A passive link keeps each gripper fingertip parallel to the palm. Take the palm pivot as origin, with y along the link.

- Palm end: it turns on a fixed pin 3 h6, between bosses 8.8 mm apart.
- Fingertip end, at y 42.6: it turns on another 3 h6 pin, inside a pocket 8.8 mm high. The pocket has 3.4 mm radius round the pin and opens rearward, flaring 38° to each side. Its walls end at the fingertip's flat rear face, 4.4 mm behind the pin.
- The neighbouring rod's face comes as near as 4.9 mm to this link's centreline.

The link swings 31° either way relative to the fingertip. It carries up to 262 N in compression. Dry indoor use, with no lubrication planned. Quantity: 400 a year.

This is a plain strut, so the neighbours decide most of it. I print it flat in PLA, with layers along the load, and ream both bores to 3.05 mm to run on the pins.

A height of 8.4 mm leaves 0.2 mm per side in both seats. Less the lead-ins, the bearing pressure is 262/(3 × 7.8) = 11 MPa. The body is 8 mm wide, which keeps 0.9 mm from the neighbouring rod at its closest.

That width would not enter the pocket, so the fingertip end narrows to an eye of 3 mm radius over the last 8 mm. The narrowing makes about 7° with the centreline. Added to the 31° swing, this just uses the pocket's 38° flare. The outer edges have a 0.4 mm chamfer.

The part in build123d (millimetres):

```python
"""External rod."""

import math
from build123d import *

LEAD_IN = 0.3
ROD_LENGTH = 42.6
RUNNING_BORE = 3.05
LINK_W, LINK_H, LINK_EDGE = 8.0, 8.4, 0.4  # external rod
LINK_EYE_R, LINK_NECK = 3.0, 8.0  # its end narrows to lie inside the fingertip's pocket


def polar(length, angle):
    return Vector(length * math.cos(math.radians(angle)), length * math.sin(math.radians(angle)))


def outline(corners):
    """A polygon from corners (x, y) or (x, y, radius)."""
    points = [c[:2] for c in corners]
    if sum(a[0] * b[1] - b[0] * a[1] for a, b in zip(points, points[1:] + points[:1])) < 0:
        points.reverse()
    with BuildSketch() as sketch:
        Polygon(*points, align=None)
        for x, y, *radius in corners:
            if any(radius):
                fillet(sketch.vertices().sort_by_distance((x, y, 0))[0], radius[0])
    return sketch.sketch


def mirrored(corners):
    return [(-c[0], *c[1:]) for c in reversed(corners)]


def facing_down(z):
    """Holes from this plane go upward; x is kept and y is turned round."""
    return Plane((0, 0, z), x_dir=(1, 0, 0), z_dir=(0, 0, -1))


def from_below(z, *spots):
    return [facing_down(z).location * Pos(x, -y) for x, y in spots]


def from_above(z, *spots):
    return [Pos(x, y, z) for x, y in spots]


neck_angle = math.degrees(math.asin((LINK_W / 2 - LINK_EYE_R) / LINK_NECK))
eye = Vector(0, ROD_LENGTH) + polar(LINK_EYE_R, neck_angle)
with BuildPart() as rod:
    with BuildSketch():
        half = [(LINK_W / 2, 0), (LINK_W / 2, ROD_LENGTH - LINK_NECK, 20), (eye.X, eye.Y)]
        add(outline(half + mirrored(half)))
        Circle(LINK_W / 2)
        with Locations((0, ROD_LENGTH)):
            Circle(LINK_EYE_R)
    extrude(amount=LINK_H / 2, both=True)
    chamfer(rod.edges().group_by(Axis.Z)[0] + rod.edges().group_by(Axis.Z)[-1], LINK_EDGE)
    with Locations(*from_above(LINK_H / 2, (0, 0), (0, ROD_LENGTH)), *from_below(-LINK_H / 2, (0, 0), (0, ROD_LENGTH))):
        CounterSinkHole(RUNNING_BORE / 2, RUNNING_BORE / 2 + LEAD_IN, LINK_H / 2, 90)

result = rod.part
```
